- Bottom plate of a stand for a wafer container. A tray for used spacers also sits on it.
- Datum: the stand's middle on the plate's top; x right, y rearward.
- Tray: 336 mm square, flat underneath, with two 6.3 mm holes 7 mm deep at (0, ±100). It is lifted off by hand.
- Three fixed legs, 30 x 12 mm, centred at (-177, ±70) and (177, -40), with two M4 threads 16 mm apart in each end. Sensor leads run down a groove in the inner face of the legs at (-177, 70) and (177, -40), and must go on downward.
- Two removable legs, 72 x 12 mm, stand at x = ±62, flush with y = -185.
- Below: a 10 mm foot plate on the deck, over frame tubes along y = ±70.
- The stand must return to its taught place after removal.
- Load: about 17 kg on the legs, container included.
- 20 a year.

Everything on this plate has to sit flat, and the stand must come back to the same place. It is milled on both sides to 10 mm from aluminium 6061-T6 plate and anodised: a 370 mm square with its corners cut off.

Four M6 screws at (±120, ±70) go down through the foot into the frame tubes. Their heads lie in counterbores 6.5 mm deep, 0.5 mm under the surface, so the tray rests flat. Six 4.5 mm holes let M4 screws through into the fixed legs.

Two 6 mm dowels, pressed in at (-150, -70) and (150, 70), slide into reamed holes in the frame. They bring the stand back to where the robots were taught; screws in clearance holes wouldn't. Two more pins at (0, ±100) locate the tray, which still lifts straight off.

Beside the two legs with sensor leads, slots 7 mm wide take these down through the plate.

The model, in CadQuery:

```python
"""Stand base."""

import math
import cadquery as cq


def grid(xs, ys):
    return [(x, y) for x in xs for y in ys]


def corners(x, y):
    return grid((-x, x), (-y, y))


def polar(r, angle):
    return r * math.cos(math.radians(angle)), r * math.sin(math.radians(angle))


def swung(points, angle):
    c, s = polar(1, angle)
    return [(x * c - y * s, x * s + y * c) for x, y in points]


CLEAR = {4: 4.5, 6: 6.6}
COUNTERBORE = {6: 11}
DOWEL = 6
PRESS = 0.02
STAND_BEARERS = 70
STAND_HALF, STAND_CUT, LEG_T, STAND_PLATE = 185, 36, 12, 10
SIDE_LEGS = [(-90, -70, STAND_HALF - 2), (90, -40, STAND_HALF - 2), (-90, 70, STAND_HALF - 2)]
LEG_SCREWS = (-8, 8)
STAND_BOLTS, STAND_DOWELS = corners(120, STAND_BEARERS), [(-150, -STAND_BEARERS), (150, STAND_BEARERS)]
TRAY_PINS = grid((0,), (-100, 100))
SEAT_LEADS = [SIDE_LEGS[1], SIDE_LEGS[0]]  # the legs that the seat sensors' leads run down


def octagon(half, cut):
    flat = half - cut
    return [(half, -flat), (half, flat), (flat, half), (-flat, half), (-half, flat), (-half, -flat), (-flat, -half), (flat, -half)]


def leg_ends():
    return [p for turn, at, face in SIDE_LEGS for p in swung(grid([at + x for x in LEG_SCREWS], (LEG_T / 2 - face,)), turn)]


lead_slots = [p for turn, at, face in SEAT_LEADS for p in swung([(at, (LEG_T + 22) / 2 - face)], turn)]

# seen from below, with y reversed
underside = cq.Workplane(cq.Plane(origin=(0, 0, -STAND_PLATE), xDir=(1, 0, 0), normal=(0, 0, -1)))

result = (
    cq.Workplane("XY")
    .polyline(octagon(STAND_HALF, STAND_CUT))
    .close()
    .extrude(-STAND_PLATE)
    .edges("|Z")
    .fillet(10)
    # cap screws whose heads sink 0.5 under the top
    .pushPoints(STAND_BOLTS)
    .cboreHole(CLEAR[6], COUNTERBORE[6], 6 + 0.5)
    .pushPoints(STAND_DOWELS + TRAY_PINS)
    .hole(DOWEL - PRESS)
    .pushPoints(lead_slots)
    .slot2D(22 - LEG_T + 7, 7)
    .cutBlind(-STAND_PLATE)
    # ISO 10642 screws, flush with the underside
    .copyWorkplane(underside)
    .pushPoints([(x, -y) for x, y in leg_ends()])
    .cskHole(CLEAR[4], 2 * 1.12 * 4, 90)
)
```
